A worm that positions the rotary axis of a machine table is driven by a gear on its end, with 150 N m at peak in both directions and up to 600 rpm. From the worm shaft's shoulder (z 0), a plain ground end 35 mm in diameter runs to z 30; the driving pinion has 60 straight teeth of module 2.5, is 36 wide from z 0 and lies 168.75 away, and the pocket leaves a radius of 102 round the shaft. The gear must have no play on the shaft, since any play shows as lost motion at the table, and must come off again for service; it runs in oil, with 0.16 of backlash to the pinion, and the yearly number is 20.

Centres of 168.75 at module 2.5 mean 135 teeth in all, so this gear has 75. Its tip radius of 96.25 clears the pocket by about 6.

A key would work loose under a torque that keeps reversing. I hold the gear with a bought cone locking assembly, 35 x 60 x 20 and rated at 700 N m, over four times the peak. The bore is therefore 35 for the first 10 mm, which centres the gear, and 60 for the remaining 20. Both are ground after hardening. The cones release when their screws are slackened, so the gear comes off without a press.

The teeth carry only 150/0.094 = 1.6 kN over a width of 30. Strength doesn't ask for hard flanks, but wear would add to the lost motion, so the gear is 16MnCr5, hobbed and case-hardened. Thinning each tooth by 0.08 gives half the backlash.

The part in build123d (millimetres):

```python
"""Rotary gear. Here z is measured from the middle of the worm: the shaft's shoulder, z 0 in the brief, lies at z = 334."""

import math
from typing import NamedTuple
from build123d import *

HOUSING_T = 285
CRADLE_H = 300
WORM_MODULE = 5
WHEEL_TEETH = 120
WORM_D = 80
WORM_Z = -118
WORM_Y = (WORM_MODULE * WHEEL_TEETH + WORM_D) / 2
MODULE, PRESSURE_ANGLE, BACKLASH, GEAR_BORE, TOOTH_BEVEL = 2.5, 20, 0.08, 30, 1.5
FAST_CENTRES = 137.5
STAGE_2 = (334, 364)
LOCK_BORE, LOCK_D, LOCK_W = 35, 60, 20  # the locking assembly of the gear on the worm
GEAR_KEY_W = 8
KEYWAY = 3.3


class Train(NamedTuple):
    """One axis's gears: the places (y, z) of worm, layshaft and motor, and the teeth of the second stage."""
    worm: tuple
    lay: tuple
    motor: tuple
    pinion: int
    gear: int


def train(side, z, pinion, gear):
    y = WORM_Y - math.sqrt((MODULE * (pinion + gear) / 2) ** 2 - (z - WORM_Z) ** 2)
    return Train((side * WORM_Y, WORM_Z), (side * y, z), (side * (y - FAST_CENTRES), z), pinion, gear)


TILT_TRAIN = train(-1, -HOUSING_T / 2, 32, 64)  # 4 x 2 x 120 = 960
ROTARY_TRAIN = train(1, -CRADLE_H / 2, 60, 75)  # 4 x 1.25 x 120 = 600
TRAINS = (TILT_TRAIN, ROTARY_TRAIN)
UP = (0, 0, 1)


def polar(r, angle):
    return r * math.cos(math.radians(angle)), r * math.sin(math.radians(angle))


def bevelled(profile):
    """The corners of a profile; a third number chamfers that corner."""
    out = []
    for before, corner, after in zip(profile[-1:] + profile[:-1], profile, profile[1:] + profile[:1]):
        if len(corner) == 2:
            out.append(corner)
            continue
        for other in (before, after):
            share = corner[2] / math.dist(corner[:2], other[:2])
            out.append((corner[0] + (other[0] - corner[0]) * share, corner[1] + (other[1] - corner[1]) * share))
    return out


def half_section(profile):
    with BuildSketch(Plane.XZ) as section:
        with BuildLine():
            Polyline(*bevelled(profile), close=True)
        make_face()
    return section.sketch


def teeth(plane, module, count, helix=0):
    """An involute gear's outline, with a tooth on +X."""
    slant = math.cos(math.radians(helix))
    pitch = module * count / 2 / slant
    base, root, tip = pitch * math.cos(math.atan(math.tan(math.radians(PRESSURE_ANGLE)) / slant)), pitch - 1.25 * module, pitch + module
    involute = lambda r: math.degrees(math.tan(a := math.acos(min(base / r, 1))) - a)
    flank = lambda r: 90 / count - math.degrees(BACKLASH / 2 / pitch) + involute(pitch) - involute(r)
    low, edges = max(base, root), []
    for k in range(count):
        point = lambda r, side, k=k: polar(r, 360 * k / count + side * flank(r))
        for side in (-1, 1):
            edges.append(Edge.make_three_point_arc(*(point(r, side) for r in (low, 0.6 * low + 0.4 * tip, tip))))
            if root < base:
                edges.append(Edge.make_line(point(root, side), point(low, side)))
        edges.append(Edge.make_line(point(tip, -1), point(tip, 1)))
        edges.append(Edge.make_line(point(root, 1), point(root, -1, k + 1)))
    return plane * Face(Wire(edges))


def tip_radius(count, module=MODULE, helix=0):
    return module * (count / 2 / math.cos(math.radians(helix)) + 1)


class Gear(NamedTuple):
    """A gear: its teeth from z0 to z1, its bore, its hub's radius and end (0 without one), and its module and helix angle."""
    count: int
    z0: float
    z1: float
    bore: float = GEAR_BORE
    hub: float = 0
    hub_end: float = 0
    module: float = MODULE
    helix: float = 0

    def ends(self):
        return min(self.z0, self.hub_end or self.z0), max(self.z1, self.hub_end)

    def keyed(self):
        return self.bore != LOCK_BORE

    def inside(self):
        """Its bore from z0 to z1; without a key, it widens for the locking assembly."""
        (z0, z1), r = self.ends(), self.bore / 2
        return [(r, z0, 0.5), *([(r, z1, 0.5)] if self.keyed() else [(r, z1 - LOCK_W), (LOCK_D / 2, z1 - LOCK_W), (LOCK_D / 2, z1, 0.5)])]


TILT_GEAR, ROTARY_GEAR = (Gear(t.gear, *STAGE_2, LOCK_BORE) for t in TRAINS)
g = ROTARY_GEAR

(z0, z1), width, tip = g.ends(), g.z1 - g.z0, tip_radius(g.count, g.module, g.helix)
twist = math.degrees(2 * width * math.sin(math.radians(g.helix)) / g.module / g.count)
outline = teeth(Plane.XY.offset(g.z0).rotated((0, 0, -twist / 2)), g.module, g.count, g.helix)
with BuildPart() as piece:
    if g.helix:
        add(Solid.extrude_linear_with_rotation(outline, (0, 0, g.z0), (0, 0, width), twist))
    else:
        extrude(outline, amount=width, dir=UP)
    revolve(half_section([(0, g.z0), (tip + 1, g.z0, TOOTH_BEVEL + 1), (tip + 1, g.z1, TOOTH_BEVEL + 1), (0, g.z1)]), Axis.Z, mode=Mode.INTERSECT)
    if g.hub:
        revolve(half_section([(0, z0), (g.hub, z0), (g.hub, z1, 1) if z1 > g.z1 else (g.hub, z1), (0, z1)]), Axis.Z)
    outside = [(g.hub or LOCK_D, z1), (g.hub or LOCK_D, z0)]
    revolve(half_section([(0, z0), *bevelled(g.inside() + outside)[:-2], (0, z1)]), Axis.Z, mode=Mode.SUBTRACT)
    if g.keyed():
        with Locations((0, 0, z0)):
            Box(g.bore / 2 + KEYWAY, GEAR_KEY_W, z1 - z0, align=(Align.MIN, Align.CENTER, Align.MIN), mode=Mode.SUBTRACT)

result = piece.part
```
